- Tray that takes a microplate out of a reader and under its light beam, repeating within 0.3 mm.
- Datum: centre and top of its ball carriage; x right, y inward, z up, mm. Carriage: M3 threads 20×20.
- Plate: 127.76×85.48×14.35, centre x 97.5, y -118.5. Light crosses all wells, an area of 106×70.
- Robot fingers, 70 wide, grip its long sides.
- A sprung lever presses the plate rearward and right with 1.8 N: 3 mm pivot pin at x 18, y -80; spring, 3 thick, along x at y -125, z 6.5.
- Belt clamp: M3 threads at x 21, y 28, 40; pull 22 N.
- All ahead of y -39 passes a port: x -10.5 to 176.5, z -2 to 23.9.
- Transport pin, 4.5 thick, comes down at x 0, y -127 to z 14.5.
- Wiped with 70% ethanol; 400 a year.

The plate hangs about 98 mm beside and 119 mm ahead of the only carriage, so stiffness decides the shape. A beam 18 mm wide and up to 23 mm high runs along the left. At its full height it resists bending (23/8)³ = 24 times as well as the same width of the 8 mm nest plate. Beam and nest are milled from one aluminium plate, with no joint to shift.

The nest is 128.4 x 86.2 mm, which leaves 0.64 and 0.72 mm of play for loading. A 1 mm bevel guides the plate in, and the lever then takes up the play. The plate rests on a ledge about 4 mm wide, at the ends and corners of a 120.4 x 78.2 mm opening that is clear of every well.

Both long sides are cut down over 90 mm for the 70 mm fingers. The part that passes the port is 176 mm wide; the foot behind it reaches 5 mm further left.

The transport pin has a 4.8 mm hole in the beam. Black anodising cuts stray light and stands up to ethanol.

The part in CadQuery (millimetres):

```python
"""Carrier, in the reader's own x and y: the brief's datum lies at x -186, y 55, z 0 here."""

import math
import cadquery as cq

PITCH = {2: 0.4, 3: 0.5, 4: 0.7, 5: 0.8, 10: 1.5}
CLEAR = {2: 2.4, 3: 3.4, 4: 4.5, 5: 5.5}
CORNER_4 = 2.2
PLATE_X = -88.5
PLATE_Y = -63.5
PLATE_L = 127.76
PLATE_W = 85.48
NEST_L, NEST_W, NEST_LEAD = 128.4, 86.2, 1
NEST = (PLATE_X + (PLATE_L - NEST_L) / 2, PLATE_Y + (PLATE_W - NEST_W) / 2)  # the plate lies in the rear right corner
CARRIER_Z, RELIEF, SEAT, RIM, CARRIER_FOOT = 77, 4, 4.5, 8, 7
CARRIER_X, CARRIER_Y = (-195, -19), (-118, -9)
BEAM_X, BEAM_H, BEAM_STEP, BEAM_END = -177, (21, 23), -62, 40
PIVOT = (-168, -25)
LEVER_T = 4
PUSH_Y = -70
PUSH_Z = CARRIER_Z + SEAT + LEVER_T / 2
LOCK_Y = -72
LOCK_SLOT_Z = 19.5
LOCK_HOLE = 4.8
LONG_12 = (45.4, 27, 13, 20, 20)
Y_OUT = 55
Y_RAIL_X = -186
PULLEY_R = 20 / math.pi
Y_MOTOR = (-162.5, 349)
Y_CLAMP = (Y_MOTOR[0] - PULLEY_R, 89)
CLAMP_L = 20


def block(x, y, z):
    """A box between two limits on each axis."""
    return cq.Workplane(origin=(x[0], y[0], z[0])).box(x[1] - x[0], y[1] - y[0], z[1] - z[0], centered=False)


CLAMP_HOLES = [(-6, 4), (6, 4)]

(left, right), (front, rear), bay, tail = CARRIER_X, CARRIER_Y, BEAM_X + 17, Y_CLAMP[1] + CLAMP_L / 2

rounded = ((BEAM_X, Y_OUT + 15), (bay + 25, rear), (bay, rear + 25))
carrier = (
    cq.Workplane()
    .polyline([(left, front), (right, front), (right, rear), (bay + 25, rear), (bay, rear + 25), (bay, tail), (BEAM_X, tail), (BEAM_X, Y_OUT + 15),
               (left - 5, Y_OUT + 15), (left - 5, BEAM_END), (left, BEAM_END - 10)])
    .close()
    .extrude(BEAM_H[1])
    .edges("|Z and <Y").fillet(1)
    .edges("|Z").filter(lambda e: (round(e.Center().x), round(e.Center().y)) in rounded).fillet(4.5)
    .cut(block((BEAM_X, right), (front, BEAM_END), (RIM, BEAM_H[1])))
    .cut(block((left, BEAM_X), (front, BEAM_STEP), BEAM_H))
    .cut(block((left - 5, right), (BEAM_END, tail), (CARRIER_FOOT, BEAM_H[1])))
)

pusher_bay = (
    cq.Workplane(origin=(0, 0, SEAT))
    .polyline([(BEAM_X, front + 3), (bay + 14, front + 3), (bay + 14, front + 24), (bay, front + 24), (bay, rear), (bay + 30, rear), (bay + 30, BEAM_END), (BEAM_X, BEAM_END)])
    .close()
    .extrude(RIM)
    .edges("|Z").filter(lambda e: e.Center().y < rear - 1 or e.Center().x < BEAM_X + 1).fillet(CORNER_4)
)
nest = (
    cq.Workplane(origin=(*NEST, SEAT))
    .rect(NEST_L, NEST_W).extrude(RIM)
    .rarray(NEST_L - 2, NEST_W - 2, 2, 2).circle(2.5).extrude(RIM)
)
lead = (
    cq.Workplane(origin=(*NEST, RIM - NEST_LEAD))
    .rect(NEST_L, NEST_W)
    .workplane(offset=NEST_LEAD)
    .rect(NEST_L + 2 * NEST_LEAD, NEST_W + 2 * NEST_LEAD)
    .loft(ruled=True)
)
window = cq.Workplane(origin=(*NEST, 0)).rect(NEST_L - 8, NEST_W - 8).extrude(RIM).edges("|Z").fillet(5)
carrier = (
    carrier.cut(pusher_bay.union(nest))
    .cut(lead)
    .cut(block((NEST[0] - 42, NEST[0] + 48), (front, rear), (RELIEF, RIM)))  # long sides open to a gripper
    .cut(window)
)

lock_slot = cq.Workplane(origin=(Y_RAIL_X, LOCK_Y - 8, LOCK_SLOT_Z)).slot2D(32, 5, 90).extrude(2)
lock_hole = cq.Workplane(origin=(Y_RAIL_X, LOCK_Y, BEAM_H[0])).circle(LOCK_HOLE / 2).extrude(-7.5)  # takes the transport pin
pivot_hole = cq.Workplane(origin=(*PIVOT, 0)).circle(3 / 2).extrude(SEAT)
carrier = carrier.cut(lock_slot).cut(lock_hole).cut(pivot_hole)

for d, depth in ((4, 9), (4 - PITCH[4], BEAM_X - left)):  # the spring lies in the plain bore beyond its screw
    carrier = carrier.cut(cq.Workplane("YZ", origin=(left, PUSH_Y, PUSH_Z - CARRIER_Z)).circle(d / 2).extrude(depth))

carriage_holes = (
    cq.Workplane(origin=(Y_RAIL_X, Y_OUT, 0))
    .rarray(*LONG_12[3:], 2, 2)
    .circle(CLEAR[3] / 2)
    .extrude(CARRIER_FOOT)
)
clamp_holes = (
    cq.Workplane(origin=(*Y_CLAMP, 0))
    .pushPoints([(y, -x) for x, y in CLAMP_HOLES])
    .circle(CLEAR[3] / 2)
    .extrude(CARRIER_FOOT)
)
result = carrier.cut(carriage_holes).cut(clamp_holes)
```
